- Sits in a robot joint between the reducer's thin steel cup and the output, and must also hold the output bearing's inner ring in place.
- On one side: the cup's boss, 32 mm outside and 16 mm bore.
- On the other: an aluminium hub, 40 mm in diameter, inside a bearing ring of 40 mm bore. The ring stands 0.1 mm proud of the hub.
- The bearing's fixed outer ring starts at 26 mm radius and must not be touched.
- Eight M5 screws pass through on a 24 mm circle. A 2 mm dowel passes at 13 mm radius, midway between two screws. A 16 mm spigot passes through the centre.
- Torque to transmit: 62 N m, when the brake slips.
- Runs in grease.
- 120 a year.

The cup's boss ends at 16 mm radius and the bearing ring begins at 20, so a flat disc bridges the step. Its outside diameter is 46 mm: it overlaps the ring by 3 mm and stays 3 mm away from the fixed outer ring.

As the ring stands 0.1 mm proud, the screws pull the disc's middle toward the hub while its rim presses on the ring. That bends it hard over a short width, so I choose 42CrMo4, 2 mm thick, not mild steel.

Torque passes by friction between faces cleaned of grease. With about 6 kN in each screw, the cup's face holds 8 × 6,000 × 0.15 × 0.012 = 86 N m, against 62.

The blank is laser-cut, and the holes are drilled: eight of 5.5 mm, and one of 2.1 mm for the dowel, which sets the angle. The 16.2 mm bore clears the spigot, so the disc centres nothing. Tumbling removes burrs that would hold the faces apart.

The model, in build123d:

```python
"""Shoulder clamp washer."""

import math
from types import SimpleNamespace
from build123d import *

SEAM_GAP = 0.5
COLLAR_STEP = 1.5
WALL = 3
CAP_SCREW_IN = 7
WASHER_T = 2
SHIELD_T = 6.5
FLOOR_T = 6
WINDING_GAP = 1
CABLE_BUSH_L = 9
CUP_SCREW_L = 25
CUP_PIN = 2
CORD = 1.5


def joint_size(name, **sizes):
    """One of the three sizes of joint, with the levels of its stack worked out from the output face to the floor."""
    s = SimpleNamespace(name=name, **sizes)
    s.front = s.out - s.collar - SEAM_GAP
    s.lip_end = s.front - s.lip
    s.hub_end = s.lip_end - s.roller_w
    s.cup_floor = s.hub_end - WASHER_T
    s.cup_mouth = s.cup_floor - s.cup
    s.shoulder = s.cup_mouth - s.shield_rim
    s.plate_rear = s.shoulder - s.plate
    s.shield_end = s.cup_mouth - SHIELD_T
    s.stack_front = s.shield_end + s.nest - WINDING_GAP - s.overhang
    s.stack_rear = s.stack_front - s.stack
    s.floor_in = s.stack_rear - s.overhang - WINDING_GAP
    s.floor = s.floor_in - FLOOR_T
    s.pot_r, s.relief_r = s.stator_r + WALL, s.stator_r - 1.3
    s.neck_bore_r = s.spigot_r - 2.5
    s.cap_screw_r = s.r - CAP_SCREW_IN
    s.seam_screw_z = -s.collar / 2 - 0.1
    s.seam_screw_top = s.r - COLLAR_STEP - 0.25
    s.long_seat = s.front - s.long_m - 0.2
    s.clamp_rear = s.cup_floor - s.boss_t - s.clamp_t
    s.cup_seat = s.clamp_rear + 0.5 + CUP_SCREW_L
    s.pilot_end = s.cup_seat - CABLE_BUSH_L - 0.5
    s.nose, s.cup_pin_r, s.cord_bore = s.cup_mouth + s.spline_w, s.cup_r + 1, 2 * (s.bore_r - CORD)
    return s


SHOULDER = joint_size(
    "Shoulder", r=45, cap=60, out=60, neck=60, blend=7, seam=-39.5, slant=16, edge=8, recess=5,
    collar=10, spigot_r=39.5, screws=10, seam_m=4, seam_l=10, rib=-26, cap_screw_l=35,
    bore_r=41.5, lip=5.5, long_r=36.5, long_m=4, long_l=55, shield_rim=5, plate=15.5,
    roller_bore=40, roller_od=65, roller_w=10, roller_pitch=52, seal_bore=45, seal_od=52,
    gear=20, pitch_d=50.8, spline_w=7.5, cup=29, boss_d=32, boss_bore=16, boss_t=4, clamp_t=6,
    cup_screws=8, cup_r=12, cup_m=5,
    stator_r=30, stator_bore_r=21.5, stack=18, overhang=4.5, nest=0, rotor_bore=33, lead_r=25, coils=18,
    wave_t=0.4, wave_n=140, motor_nm=0.8, motor_amps=6, gear_nm=49, rated=49, peak=56, speed=180)
CLEARANCE = {2: 2.4, 2.5: 2.9, 3: 3.4, 4: 4.5, 5: 5.5, 6: 6.6, 8: 9}
DOWEL_PLAY = 0.1
DOWN = (Align.CENTER, Align.CENTER, Align.MAX)


def polar(r, angle, z=0):
    return r * math.cos(math.radians(angle)), r * math.sin(math.radians(angle)), z


def circle_of(r, count, z=0, start=None):
    """Points on a bolt circle; they straddle the x axis unless a start angle is given."""
    return [polar(r, (180 / count if start is None else start) + 360 * k / count, z) for k in range(count)]


def drill(d, depth):
    """Holes down from the active locations."""
    Cylinder(d / 2, depth, align=DOWN, mode=Mode.SUBTRACT)


def cut_cup_holes(s, z, depth):
    with Locations(*circle_of(s.cup_r, s.cup_screws, z)):
        drill(CLEARANCE[s.cup_m], depth)
    with Locations((s.cup_pin_r, 0, z)):
        drill(CUP_PIN + DOWEL_PLAY, depth)


def clamp_washer_outline(s):
    with BuildSketch(mode=Mode.PRIVATE) as sketch:
        Circle(s.seal_bore / 2 + 0.5)
        Circle(s.boss_bore / 2 + 0.1, mode=Mode.SUBTRACT)
    return sketch.sketch


s = SHOULDER

with BuildPart() as piece:
    extrude(clamp_washer_outline(s), amount=WASHER_T)
    cut_cup_holes(s, WASHER_T, WASHER_T)

result = piece.part
```
